- Twelve M5 socket screws hold a robot's main gear to a cast aluminium deck from below. This part lies between their heads and the deck, and must keep the heads from sinking in.
- Screws: on a 72 mm circle round the main axis, evenly spaced; heads 8.5 mm across and 5 mm high; class 12.9, tightened as such in the gear's steel threads, with about 12 kN of preload each.
- Deck: flat, with a centre hole of 58 mm. The alloy yields at about 185 MPa.
- A motor shaft of 51 mm turns in the middle.
- A motor housing with a bore of 85 mm surrounds the place.
- The motor's winding begins 9 mm below the deck.
- Dry, indoors, never seen after assembly.
- Yearly need: 1,500.

Under a bare head the bearing area is π/4 × (8.5² − 5.5²) = 33 mm², so 12 kN presses with 364 MPa. That is above the deck's yield, and the preload would fade. Loose washers would help, but twelve of them have to be held up from below. One ring does it in a single piece.

In steel C45, 2 mm thick, the load spreads at about 45 degrees until it fills the ring's 12 mm width. The area grows to some 89 mm² and the pressure falls to about 135 MPa, below the deck's yield. Ring and heads together take 7 of the 9 mm above the winding.

The outside is 84 mm, which drops into the 85 mm housing. The bore is 60 mm and clears the turning shaft by 4.5 mm all round. Twelve plain holes of 5.5 mm complete it. A flat ring with round holes is a laser-cut part; it is tumbled to take off the burrs, and blackened.

The part in build123d (millimetres):

```python
"""J1 bolt ring."""

import math
from collections import namedtuple
from build123d import *

Gear = namedtuple("Gear", "out_d out_pcd out_n out_m body_d step flange_d seat flange_t pcd n m length shaft_d bore")
GEARS = {"J1": Gear(97, 72, 12, 5, 115, 4, 147, 14, 11, 132, 12, 5, 57.5, 44, 36),
         "J3": Gear(76, 57, 12, 4, 86, 5, 108, 48, 8, 98, 12, 4, 56, 30, 0),
         "J4": Gear(62, 46, 8, 4, 74, 4, 95, 11, 8, 84, 12, 3, 44.5, 26, 21)}
BOLT_RINGS = {"J1": (84, 60), "J3": (67, 48), "J4": (54.6, 37.4)}
BOLT_RING_T = 2
THREAD = {2: (0.4, 2.4, 3.8, 1.5), 2.5: (0.45, 2.9, 4.5, 2), 3: (0.5, 3.4, 5.5, 2.5), 4: (0.7, 4.5, 7, 3), 5: (0.8, 5.5, 8.5, 4),
          6: (1, 6.6, 10, 5), 8: (1.25, 9, 13, 6)}


def up(z):
    return Pos(0, 0, z)


def ring(centre, pcd, count):
    """A bolt circle that straddles the centre lines; count may be a list of angles."""
    angles = [(k + 0.5) * 360 / count for k in range(count)] if isinstance(count, int) else count
    return [centre * Rot(0, 0, a) * Pos(pcd / 2, 0, 0) for a in angles]


def rod(place, d, z0, z1, draft=0):
    """A cylinder on a place, from z0 to z1; with draft it narrows toward z1."""
    if draft:
        return place * up(z0) * Solid.make_cone(d / 2, d / 2 - (z1 - z0) * math.tan(math.radians(draft)), z1 - z0)
    return place * up(z0) * Solid.make_cylinder(d / 2, z1 - z0)


def disc(d, x=0, y=0):
    return Pos(x, y) * Face(Wire.make_circle(d / 2))


def remove(*solids):
    add(list(solids), mode=Mode.SUBTRACT)


def holes(places, d):
    remove(*[rod(p, d, -20, 20) for p in places])


joint = "J1"

gear, (outside, inside) = GEARS[joint], BOLT_RINGS[joint]
with BuildPart() as part:
    extrude(disc(outside) - disc(inside), BOLT_RING_T)
    holes(ring(Location(), gear.out_pcd, gear.out_n), THREAD[gear.out_m][1])

result = part.part
```
